- Carries one front motor of a quadcopter, with its speed controller and a light. Right-hand positions from the craft's centre, y forward; the left side mirrors them.
- Motor axis (95, 90): foot 16.6 mm across, four M2 threads 6 mm from the axis on x and y. A 6 mm clip turns below the foot. Three 1.2 mm leads pass down 11.5 mm from the axis, at 188 degrees from x.
- Body: 3 mm dowels at (21.2, 49) and (17.4, 95.5) with M2 bolts through them; M2 screw at (28.5, 76). The body's side is at x 33.
- Controller cover below: M1.6 screws at (37.2, 77.4), (37.2, 93.8), (75.9, 79.8), (75.9, 91.4).
- LED strip, 24 x 1.5 mm, recessed in the front edge at (65.1, 105.1), sloping 13.7 degrees back outward, under a 29 mm cover.
- Keep clear: camera cradle, x under 16.5, y 68 to 87.
- Load: 5 N upward at the motor.
- 6,000 a year, outdoors.

A flat arm can be turned over for the left side, so one routing program makes all 6,000. It is phenolic laminate, 2.5 mm thick.

The root spreads from y 43 to 101.5 to take both dowels, 46.7 mm apart, in 3.1 mm holes. Outside the body the arm narrows to 33.6 mm at x 43.5. The motor's 5 N acts 51.5 mm further out: 257 N mm over a modulus of 35 mm3 is 7.4 MPa, far below the laminate's roughly 100 MPa.

The end is rounded at 12.5 mm round the front of the motor, and behind it a wider arc of 16.5 mm radius runs into the rear edge. A 7 mm centre hole clears the clip, and a 3.2 x 6 mm slot passes the leads. The front edge has a notch 2.1 mm deep and 29.4 mm long, which sinks the LED strip behind the edge. Beside the camera cradle the inner edge steps back to x 18.7.

The part in build123d (millimetres):

```python
"""Front arm."""

from build123d import *

MOTOR_X = 95
MOTOR_Y = 90
ARM_T = 2.5
ROUT_R = 1.1
CLEAR_M2 = 2.2
CLEAR_M16 = 1.8
BOLT_X = 21.2
NOSE_BOLT = (BOLT_X, 49)
LAMP_BOLT = (17.4, 95.5)
FRONT_DOWELS = [NOSE_BOLT, LAMP_BOLT]
DOWEL_HOLE = 3.1
ROOT_SCREW = (28.5, 76)
CAMERA_EDGE = [(14.6, 98.5), (14.6, 92.5), (18.7, 90)]
PAD_R, SHAFT_HOLE, LEAD_SLOT_R, LEAD_SLOT = 12.5, 7, 11.5, (3.2, 6)
FRONT_ARM = [(10, 43), (28, 43), (43.5, 75.2), (88, 75.4), (95, 90), (91.5, 102), (84.5, 100.4), (50, 108.8), (42, 108.8), (36, 101.5), (22.5, 101.5), (21.5, 98.5), *CAMERA_EDGE, (18.7, 66), (10, 60)]
FRONT_PAD = [(88, 75.4), (101.5, 78.8), (MOTOR_X + PAD_R, MOTOR_Y)]
FRONT = dict(y=MOTOR_Y, esc=(37.2, 85.6), heading=0, span=38.7, bar=(65.1, 105.1), bar_heading=-13.7, leads=188)
EAR_IN = 8.2
EAR_OUT = 5.8
BAR_L = 29
BAR_NOTCH = 2.1
FOOT_SCREW_R = 6


def outline(points, mode=Mode.ADD):
    """A polygon through the points, whichever way round they run."""
    area = sum(a[0] * b[1] - b[0] * a[1] for a, b in zip(points, [*points[1:], points[0]]))
    return Polygon(*(points if area > 0 else points[::-1]), align=None, mode=mode)


def round_inside_corners(sketch, radius):
    """Gives every inside corner of the outline the router's radius."""
    face = sketch.sketch_local.face()
    around = [Vector(0.05, 0).rotate(Axis.Z, 10 * k + 3) for k in range(36)]
    inside = [v for v in face.outer_wire().vertices() if sum(face.is_inside(Vector(v) + step) for step in around) > 19]
    fillet(inside, radius)


def holes(points, diameter):
    with Locations(*points):
        Circle(diameter / 2, mode=Mode.SUBTRACT)


def ears(span):
    return [(0, EAR_IN), (0, -EAR_IN), (span, EAR_OUT), (span, -EAR_OUT)]


def arm_features(plan, end, dowels, root_screw):
    """Motor pad, light bar notch and holes."""
    with Locations((MOTOR_X, end["y"])):
        Circle(PAD_R)
    with Locations(Location(end["bar"], end["bar_heading"])):
        RectangleRounded(BAR_L + 0.4, 2 * BAR_NOTCH, ROUT_R, mode=Mode.SUBTRACT)
    round_inside_corners(plan, ROUT_R)
    with Locations((MOTOR_X, end["y"])):
        Circle(SHAFT_HOLE / 2, mode=Mode.SUBTRACT)
        with PolarLocations(FOOT_SCREW_R, 4):
            Circle(CLEAR_M2 / 2, mode=Mode.SUBTRACT)
        with PolarLocations(LEAD_SLOT_R, 1, end["leads"]):
            RectangleRounded(*LEAD_SLOT, ROUT_R, mode=Mode.SUBTRACT)
    with Locations(Location(end["esc"], end["heading"])):
        holes(ears(end["span"]), CLEAR_M16)
    holes(dowels, DOWEL_HOLE)
    holes([root_screw], CLEAR_M2)


with BuildPart() as part:
    with BuildSketch() as plan:
        outline(FRONT_ARM)
        with BuildLine():
            ThreePointArc(*FRONT_PAD)
            Polyline(FRONT_PAD[-1], (MOTOR_X, MOTOR_Y), FRONT_PAD[0])
        make_face()
        arm_features(plan, FRONT, FRONT_DOWELS, ROOT_SCREW)
    extrude(amount=ARM_T / 2, both=True)

result = part.part
```
